- Two of these end the travel of a carriage on an upright mast, one at the top and one at the bottom. 40 a year.
- Datum: the mast's rear face. An 8 mm slot for M6 slot nuts runs up it, in line with the bracket's middle.
- The carriage arrives with the edge of a 6 mm plate that lies 12 to 18 mm behind the datum and is 40 mm wide.
- It must land on a rubber buffer, 20 mm across and 15 high, with an M6 stud 18 long.
- An M12 limit switch, 45 long with a nut on either side of its wall, looks squarely at the plate's rear face from 1.5 mm. The plate's edge must reach the switch's axis 13 mm before it touches the buffer.
- Worst load: 620 N along the mast, from the drive at its peak, the carriage's weight and the impact.
- Paint mist, wiped with water.

Buffer and switch need walls at right angles, one across the travel and one parallel to the mast. A strip bent to a Z gives both, plus a flange for the mast. It is laser cut from 4 mm mild steel, 40 wide, and painted against the wet.

The buffer's hole sits 17 mm off the mast, so the rubber covers 7 to 27 mm and the plate lands on it with its full thickness. At the screw hole nearest the bend the load gives 620 × 15 = 9,300 N mm on a modulus of (40 − 6.6) × 4² / 6 = 89 mm³, or 104 MPa.

The outer flange starts 36 mm off the mast, which leaves room for a nut behind the switch's face. Its 12.3 mm hole is 28 mm beyond the buffer's wall: 15 for the buffer and 13 for the early signal.

Two 6.6 mm holes sit 10 and 29 mm from the end. The second lets its screw and key pass the buffer's stud, which reaches back to 38.

CAD program (OpenSCAD, mm):

```openscad
// Stop bracket.

$fn = 96;

CLEAR_6 = 6.6;  // clearance hole for M6, ISO 273 medium
HEAVY = 4;
SENSOR_HOLE = 12.3;
STOP_PATH = [[0, 0], [56, 0], [56, 36], [98, 36]];
STOP_W = 40;
STOP_SCREWS = [10, 29];
STOP_BUFFER = 17;
STOP_SENSOR = 84;
CORNER = 5;
eps = 0.01;

function arc(c, r, from, to, steps = $fn / 4) =
    [for (i = [0 : steps]) let (a = from + (to - from) * i / steps) c + r * [cos(a), sin(a)]];

// A round bar along z that starts at the origin, a little longer at both ends to cut through.
module rod(d, length) {
    translate([0, 0, -eps]) cylinder(d = d, h = length + 2 * eps);
}

// The side of the strip in x and z, bent square at an inner radius of t. path is its underside.
module side(path, t) {
    low = path[1] + [-2 * t, 2 * t];   // centre of the lower bend
    high = path[2] + [t, -t];          // centre of the upper bend
    polygon(concat(
        [path[0] - [eps, 0]],
        arc(low, 2 * t, -90, 0),
        arc(high, t, 180, 90),
        [path[3] + [eps, 0], path[3] + [eps, t]],
        arc(high, 2 * t, 90, 180),
        arc(low, t, 0, -90),
        [path[0] + [-eps, t]]
    ));
}

// A strip of thickness t; its free corners are rounded.
module bent(path, t, width, corner = CORNER) {
    length = path[3][0] - path[0][0];
    height = path[3][1] + t;
    intersection() {
        rotate([90, 0, 0])
            linear_extrude(height = width + 2, center = true)
                side(path, t);
        translate([path[0][0], -width / 2, -1])
            linear_extrude(height = height + 2)
                offset(r = corner) offset(delta = -corner)
                    square([length, width]);
    }
}

difference() {
    bent(STOP_PATH, HEAVY, STOP_W);
    for (x = STOP_SCREWS)
        translate([x, 0, 0]) rod(CLEAR_6, HEAVY);
    translate([STOP_PATH[1][0], 0, STOP_BUFFER])
        rotate([0, -90, 0]) rod(CLEAR_6, HEAVY);
    translate([STOP_SENSOR, 0, STOP_PATH[2][1]]) rod(SENSOR_HOLE, HEAVY);
}
```
